A glass-epoxy fuse tube, 25 mm outside, stands on a folding joint at the foot of our drop-out cutout. This part joins the two; 20,000 a year, outdoors.

Datum: the joint's 6 mm pin; x outward, z up. The tube's axis is at x = 29 and its lower end at z = -28.

The trunnion's lug on the pin is 14 mm thick, with 8 mm radius. Closed, the part rests against a trunnion face at x = 3, z = -21 to -10. Two steel fingers of the ejector, 7.5 to 9 mm from the middle plane, then lock it: their inner edges are at x = 7.2, and their tops should stop against the part at z = -23.

When the fingers drop away, the part folds 90° toward the insulator and lands on a trunnion flat, 13 mm above the pin and 14 to 25 mm behind it. The tube must not take that blow.

Contact thrust is up to 113 N down the tube; a fault's recoil pulls the other way. The holder lifts out between leaves 36 mm apart.

Tube socket, clevis, stop and latch belong to one casting, so their places relative to the pin do not depend on assembly. Aluminium bronze needs no coating here.

The socket is 32 mm outside, which passes the leaves with 2 mm a side. Its 25.3 mm bore leaves 0.15 mm all round for cement. Two 3 mm cross pins, 13 mm from the tube's axis, also cut 1 mm into the tube, so recoil does not rest on cement alone.

The clevis is 24 mm wide with a gap of 14.6 mm for the lug. Its hole is reamed to 6.03 mm, a close fit on the pin.

Below the clevis, a face at x = 3 meets the trunnion. A catch 4 mm deep hangs under the ferrule, and the fingers stand 0.2 mm in front of it; while they are there, the joint cannot fold.

The ferrule is 47 mm high and reaches 24 mm above the pin. The flat it lands on begins at 14 mm, so bronze takes the blow and not the tube.

CAD program (OpenSCAD, mm):

```openscad
// Lower ferrule. Origin on the tube's axis, at the ferrule's lower end; x outward, z up.
// The joint's pin is at x = -29, z = 23.

$fn = 96;

TUBE_X = 182;
PIVOT_X = 146;
PIVOT_Z = -223;
TOGGLE = [7, 37];
LUG_R = 8;
LUG_W = 14;
CLEVIS_W = 24;
CLEVIS_GAP = LUG_W + 0.6;
CLEVIS_FLOOR = 9.5;
CLEVIS_Z = 10;
CLEVIS_HOLE = 6.03;
STOP_X = 10;
CATCH = 4;
FERRULE_D = 32;
FERRULE_BORE = 25.3;
LOWER_Z = -209;
LOWER_H = 47;
CROSS_PIN_D = 3;
CROSS_PIN_L = 20;
CROSS_PIN_X = 13;
LOWER_PIN_Z = 23;
FINGER_TOP = LOWER_Z - PIVOT_Z;
FERRULE_TOGGLE = [PIVOT_X + TOGGLE[0] - TUBE_X, TOGGLE[1] - FINGER_TOP];
TOP_FILLET = 1;
CATCH_FILLET = 1;
eps = 0.1;

// A cylinder along y, centred on the xz plane
module cross_cylinder(x, z, d, length) {
    translate([x, 0, z])
        rotate([90, 0, 0])
            cylinder(d = d, h = length, center = true);
}

module tube() {
    r = FERRULE_D / 2;
    rotate_extrude()
        hull() {
            square([r, LOWER_H - TOP_FILLET]);
            square([r - TOP_FILLET, LOWER_H]);
            intersection() {
                translate([r - TOP_FILLET, LOWER_H - TOP_FILLET])
                    circle(TOP_FILLET);
                square([r, LOWER_H]);
            }
        }
}

// clevis, stop and catch, drawn about the trunnion's own pivot,
// which lies 7 mm inward of the joint's pin and 37 mm below it
module clevis_profile() {
    x = TOGGLE[0];
    z = TOGGLE[1];
    axis = TUBE_X - PIVOT_X;
    catch_z = FINGER_TOP - CATCH;
    translate([-axis, -FINGER_TOP]) {
        polygon(concat(
            [[STOP_X, z]],
            [for (a = [180 : 5 : 270])
                [STOP_X + CATCH_FILLET * (1 + cos(a)),
                 catch_z + CATCH_FILLET * (1 + sin(a))]],
            [[STOP_X + CATCH, catch_z],
             [STOP_X + CATCH, FINGER_TOP],
             [axis, FINGER_TOP],
             [axis, z + LUG_R],
             [x, z + LUG_R]]
        ));
        translate(TOGGLE)
            circle(LUG_R);
    }
}

module lower_ferrule_casting() {
    difference() {
        union() {
            difference() {
                union() {
                    tube();
                    rotate([90, 0, 0])
                        linear_extrude(CLEVIS_W, center = true)
                            clevis_profile();
                }
                translate([FERRULE_TOGGLE[0] + CLEVIS_FLOOR - 30, -CLEVIS_GAP / 2, CLEVIS_Z])
                    cube([30, CLEVIS_GAP, 30]);
            }
            cross_cylinder(CROSS_PIN_X + 1, LOWER_PIN_Z, 8, CROSS_PIN_L);
        }
        translate([0, 0, -eps])
            cylinder(d = FERRULE_BORE, h = LOWER_H + 2 * eps);
    }
}

difference() {
    lower_ferrule_casting();
    cross_cylinder(FERRULE_TOGGLE[0], FERRULE_TOGGLE[1], CLEVIS_HOLE, FERRULE_D + 2 * eps);
    for (x = [-CROSS_PIN_X, CROSS_PIN_X])
        cross_cylinder(x, LOWER_PIN_Z, CROSS_PIN_D, FERRULE_D + 2 * eps);
}
```
